The bottom member ties a wafer rack's two side walls together and locates the rack on a tool stage. Heights are from the stage, x from the rack's mouth, y from the middle.

The walls' inner faces are at y ±91.25. Under each is a rebate 7.8 mm high and 9.5 deep, from x 42 to 124, its ends sloping in at 55 degrees, rounded 5 and 16 mm. M3 x 12 cap screws go up into the walls at x 57 and 109, y ±96.75; head and washer together are 3.75 high.

Only the walls may touch the stage. Two stage jaws, 4 mm high and reaching y ±45, take a 6.35 mm rib centred at x 102. A robot wrist 80 mm wide comes in as far as x 67, and the lowest wafer lies at 22 mm. The rack is baked at 300 °C and washed. Quantity: 400 a year.

The stage and the robot both want the middle of this piece, so it becomes an H: wide ends at the walls and a narrow web between. The web starts at x 76, 9 mm behind the wrist. At 14 mm thick, the bar leaves almost 8 mm under the lowest wafer.

It is milled from 7075 plate and hard anodised. Tenons 7.5 mm thick fill the rebates with 0.05 mm of play round their outline and hold the bar 0.3 mm off the stage. The shoulders above them set the walls apart.

Reliefs 7 mm deep on both sides of x 102 leave the 6.35 mm rib standing. Their 3 mm root fillets begin above the jaws. Rib and tenon ends are cut in one set-up.

The screw seats are 4 mm deep, so the heads stay under the face. They run out through the tenons' tips, which avoids a thin rim and lets water drain.

The model, in build123d:

```python
"""H-bar. z = 0 is its underside, 0.3 mm above the stage; x and y are the rack's."""

from math import radians, sin, tan
from build123d import *

WIDTH = 218
WAFER_X = 102
SLOT_SPAN = 202.5
GROOVE_DEPTH = 10
GROOVE_Y = SLOT_SPAN / 2
INNER_Y, OUTER_Y = GROOVE_Y - GROOVE_DEPTH, WIDTH / 2
TENON_X, TENON_L, TENON_ANGLE, TENON_R, TENON_ROOT_R = (42, 124), 9.5, 55, 16, 5
TENON_PLAY = 0.05
SCREW_X, SCREW_INSET = (57, 109), 5.5
HBAR_T, HBAR_FRONT, WEB_FRONT, TOE_Y, WEB_Y, TOE_R, WEB_R = 14, 38, 76, 84, 54, 3, 15
HBAR_REAR, WEB_REAR, TENON_T = 128, 115, 7.5
RELIEF_Y, RELIEF_DEPTH, RELIEF_FILLET = 57, 7, 3
RIB_W, RELIEF_R = 6.35, 9  # locating rib under the wafers' axis
CLEARANCE = {3: 3.4, 4: 4.5}
SEAT_W = 8
SEAT_R = 3.5
HBAR_SINK = 4
SCREW_Y = INNER_Y + SCREW_INSET
SIDES = (1, -1)


def oblong(u, v, radius):
    return [(u[0], v[0], radius), (u[1], v[0], radius), (u[1], v[1], radius), (u[0], v[1], radius)]


def about(middle, size):
    return middle - size / 2, middle + size / 2


def both_sides(half):
    return [(x, -y, radius) for x, y, radius in half] + half[::-1]


def tenon(play):
    """The corners of a mortise, or of the tenon that has so much play in it."""
    inset, length = play / sin(radians(TENON_ANGLE)), TENON_L - play
    front, rear, run = TENON_X[0] + inset, TENON_X[1] - inset, length / tan(radians(TENON_ANGLE))
    return [(front, INNER_Y, TENON_ROOT_R), (front + run, INNER_Y + length, TENON_R),
            (rear - run, INNER_Y + length, TENON_R), (rear, INNER_Y, TENON_ROOT_R)]


TENON = tenon(TENON_PLAY)
HBAR_OUTLINE = both_sides([(WEB_FRONT, WEB_Y, WEB_R), (HBAR_FRONT, TOE_Y, TOE_R), (HBAR_FRONT, INNER_Y, 0), *TENON,
                           (HBAR_REAR, INNER_Y, 0), (HBAR_REAR, TOE_Y, TOE_R), (WEB_REAR, WEB_Y, WEB_R)])
RELIEFS = [oblong(x, (-RELIEF_Y, RELIEF_Y), RELIEF_R)
           for x in ((WEB_FRONT - 2 * RELIEF_R, WAFER_X - RIB_W / 2), (WAFER_X + RIB_W / 2, HBAR_REAR))]
SCREW_SEATS = [oblong(about(x, SEAT_W), about(side * (SCREW_Y + SEAT_W / 2), 2 * SEAT_W), SEAT_R)
               for side in SIDES for x in SCREW_X]


def outline(corners):
    with BuildSketch(mode=Mode.PRIVATE) as sketch:
        Polygon(*[corner[:2] for corner in corners], align=None)
        for u, v, radius in corners:
            if radius:
                fillet(sketch.vertices().sort_by_distance((u, v, 0))[0], radius)
    return sketch.sketch


def from_below(x, y, z=0):
    return Plane((x, y, z), z_dir=(0, 0, -1))


with BuildPart() as relief:
    with BuildSketch():
        add([outline(corners) for corners in RELIEFS])
    extrude(amount=RELIEF_DEPTH)
    fillet(relief.edges().group_by(Axis.Z)[-1], RELIEF_FILLET)
with BuildPart() as part:
    with BuildSketch():
        add(outline(HBAR_OUTLINE))
    extrude(amount=HBAR_T)
    # Shoulders over the tenons set the walls apart
    with BuildSketch(Plane.XY.offset(TENON_T)):
        add([outline(oblong((HBAR_FRONT, HBAR_REAR), (side * INNER_Y, side * OUTER_Y), 0)) for side in SIDES])
    extrude(amount=HBAR_T, mode=Mode.SUBTRACT)
    # The reliefs leave two feet and the cross rib standing
    add(relief.part, mode=Mode.SUBTRACT)
    # The seats of the screws are open to the tenons' tips: no thin rim, and the joint drains
    with BuildSketch():
        add([outline(seat) for seat in SCREW_SEATS])
    extrude(amount=HBAR_SINK, mode=Mode.SUBTRACT)
    with Locations(*[from_below(x, side * SCREW_Y) for x in SCREW_X for side in SIDES]):
        Hole(CLEARANCE[3] / 2)

result = part.part
```
